- Flexible toothed cup of a ratio 100 strain wave gear. Datum: its seat on the output ring, positive toward the motor.
- Output ring: recess 52 across, 1.5 deep; eight M6 screws on 30; four 3 mm pins on 26, turned 22.5° from the screws. A 19.99 js6 sleeve centres the cup.
- Flexible bearing: 61.33 outside, 9 wide, centred at 27.5. It lifts the rim 0.29 on one axis and lowers it as much on the other.
- Rigid gear: 202 teeth, tips 63.55, roots 64.6, full from 22.5 to 33.5. The cup enters through a 66 mm throat.
- Torque 284 Nm peak, 67 rated; two flexings per input turn, up to 5,500 rpm; grease.
- The shop can only grind steel after hardening it.
- 3,000 a year.

The wall must bend twice a turn yet carry 284 Nm. A 0.35 mm barrel and a 0.4 mm diaphragm do both: the worst shear, near 49 mm diameter, is 181 MPa. The diaphragm thickens through a large radius into a 40 mm boss, 3 thick, for the screws.

A wall so thin would distort in a quench, and couldn't be cut afterwards. The cup is therefore made from 42CrMo4 bar bought at 35 HRC: bored and drilled while thick, turned thin on a plug, hobbed with 200 teeth and barrel-finished.

At 33 mm long, the cup cones so that its lift falls from 0.35 at the open end to 0.21 at the teeth's inner end. The hob follows a line that sinks the teeth 0.09 at the open end and 0.08 at the run-out. The load then stays off both ends. Tips are 63.8 mm across, so they clear the rigid gear's tips on the minor axis by 0.16.

CAD program (CadQuery, mm):

```python
"""Flexspline, about Z: open end at z = 0, seat on the output ring at z = 33, so the brief's distances are 33 - z.

OUTPUT_AT, CUP_AT and WAVE_AT count from the motor face of the housing's flange, toward the output.
"""

import math
import cadquery as cq

EDGE = 0.3  # broken edge
LEAD = 0.5  # lead-in of bores, seats and spigots
SINK = 0.3  # countersink of a hole's mouth
CUP_TEETH = 200
MODULE, PRESSURE_ANGLE, SHIFT = 0.3, 14.5, 5.5
TOOTH_EXTRA = 0.2  # the hob leaves the teeth so much thicker than the standard rack would
CUP_ROOT_D = MODULE * (CUP_TEETH - 2.5 + 2 * SHIFT)
CUP_TIP_D = 63.8  # turned short of the hob's full depth, so that the tips pass each other and never bottom
OUTPUT_AT = 29.5  # the output ring's rear lip
OUTPUT_BORE = 20  # H6 in the cup, which the sleeve centres here
OUTPUT_HOLES = 8
BOSS_CIRCLE = 30
BOSS_ANGLE = 180 / OUTPUT_HOLES
DOWEL_CIRCLE, DOWELS, DOWEL_D = 26, 4, 3  # drilled H12 for ISO 8752 spring pins, which give where two holes are out of line
RECESS_L = 1.5
CUP_L, CUP_BORE, CUP_WALL = 33, 61.34, 0.35
CUP_AT = OUTPUT_AT + RECESS_L - CUP_L
RIM_L, RIM_RUNOUT, RUNOUT_D, RIM_BLEND = 12, 1, 62.3, 4  # the teeth run out, then the rim tapers into the barrel
MOUTH_LEAD = 0.15  # lead-in for the flexible bearing, small to spare the rim
BOSS_D, BOSS_T, BOSS_HOLE = 40, 3, 6.6
DIAPHRAGM_T, DIAPHRAGM_ROOT_T, DIAPHRAGM_KNEE_D = 0.4, 1.3, 46  # it thickens from the knee toward the boss
KNEE_R, BOSS_ROOT_R, CUP_CORNER_R = 15, 0.8, 1.2
WAVE_AT = 3.5  # the flexible bearing's middle
BALL_ROW, CREST = WAVE_AT - CUP_AT, 10
TOOTH_LINE = [(0, 0.09), (2, 0.04), (BALL_ROW, 0), (CREST, -0.02), (RIM_L + RIM_RUNOUT, 0.08)]
FULL_TIP_L = 7  # the tips have their full height from the ball row to here
MOUTH_TIP_DROP, INNER_TIP_DROP = 0.09, 0.15  # the tips are turned lower toward both ends


def half_section(corners):
    """The outline through corners (radius, z) in the XZ plane; a third number rounds that corner."""
    points = [corner[:2] for corner in corners]
    section = cq.Sketch().polygon(points + points[:1])
    for r, z, radius in (corner for corner in corners if len(corner) == 3):
        section = section.reset().vertices(cq.selectors.NearestToPointSelector((r, z, 0))).fillet(radius)
    return section.reset()


def polar(radius, degrees):
    return radius * math.cos(math.radians(degrees)), radius * math.sin(math.radians(degrees))


def tooth_thickness(d):
    """Of the cup's involute tooth over the balls, on the circle of diameter d."""
    pressure = math.radians(PRESSURE_ANGLE)
    there = math.acos(MODULE * CUP_TEETH * math.cos(pressure) / d)
    reference = (math.pi / 2 + 2 * SHIFT * math.tan(pressure) + TOOTH_EXTRA / MODULE) / CUP_TEETH
    return d * (reference + math.tan(pressure) - pressure - math.tan(there) + there)


def cup_gap():
    """One gap of the cup's teeth, on +X, along the tooth line; its root is round, and so short a flank is straight within 0.003."""
    foot, tip = (polar(d / 2, 180 / CUP_TEETH - math.degrees(tooth_thickness(d) / d)) for d in (CUP_ROOT_D + MODULE, CUP_TIP_D + MODULE / 5))
    gap = cq.Workplane()
    for (z0, sunk0), (z1, sunk1) in zip(TOOTH_LINE, TOOTH_LINE[1:]):
        outline = (
            cq.Workplane("XY", origin=(-sunk0, 0, z0))
            .moveTo(*foot)
            .lineTo(*tip)
            .lineTo(tip[0], -tip[1])
            .lineTo(foot[0], -foot[1])
            .threePointArc((CUP_ROOT_D / 2, 0), foot)
            .close()
        )
        run = cq.Vector(sunk0 - sunk1, 0, z1 - z0)
        gap = gap.union(cq.Solid.extrudeLinear(outline.val(), [], run))
    return gap.val()


def cup_section():
    """The inside from the open end to the boss, and the outside from the boss back to the open end."""
    bore, barrel, tip, root = CUP_BORE / 2, CUP_BORE / 2 + CUP_WALL, CUP_TIP_D / 2, RUNOUT_D / 2
    floor, boss, hole, mouth = CUP_L - BOSS_T, BOSS_D / 2, OUTPUT_BORE / 2, CUP_TIP_D / 2 - MOUTH_TIP_DROP
    inside = [(bore + MOUTH_LEAD, 0), (bore, LEAD), (bore, floor, CUP_CORNER_R), (hole + EDGE, floor), (hole, floor + EDGE),
              (hole, CUP_L - EDGE), (hole + EDGE, CUP_L)]
    outside = [(boss - EDGE, CUP_L), (boss, CUP_L - EDGE), (boss, floor + DIAPHRAGM_ROOT_T, BOSS_ROOT_R),
               (DIAPHRAGM_KNEE_D / 2, floor + DIAPHRAGM_T, KNEE_R), (barrel, floor + DIAPHRAGM_T, CUP_CORNER_R + DIAPHRAGM_T),
               (barrel, RIM_L + RIM_BLEND), (root, RIM_L + RIM_RUNOUT),
               (tip - INNER_TIP_DROP, RIM_L), (tip, FULL_TIP_L), (tip, BALL_ROW), (mouth, EDGE), (mouth - EDGE, 0)]
    return inside, outside


# In the unit the wave generator presses the rim oval, into the rigid gear at two places; drawn round as it is made
inside, outside = cup_section()
gap = cup_gap()
gaps = (
    cq.Workplane("XY")
    .polarArray(0, 180 / CUP_TEETH, 360, CUP_TEETH)
    .eachpoint(lambda loc: gap.moved(loc))
)
cup = (
    cq.Workplane("XZ")
    .placeSketch(half_section(inside + outside))
    .revolve(360, (0, 0, 0), (0, 1, 0))
    .copyWorkplane(cq.Workplane("XY", origin=(0, 0, CUP_L)))
    .polarArray(BOSS_CIRCLE / 2, BOSS_ANGLE, 360, OUTPUT_HOLES)
    .hole(BOSS_HOLE, BOSS_T)
    .polarArray(DOWEL_CIRCLE / 2, 0, 360, DOWELS)
    .cskHole(DOWEL_D, DOWEL_D + 2 * SINK, 90, BOSS_T)
    .cut(gaps)
)

result = cup
```
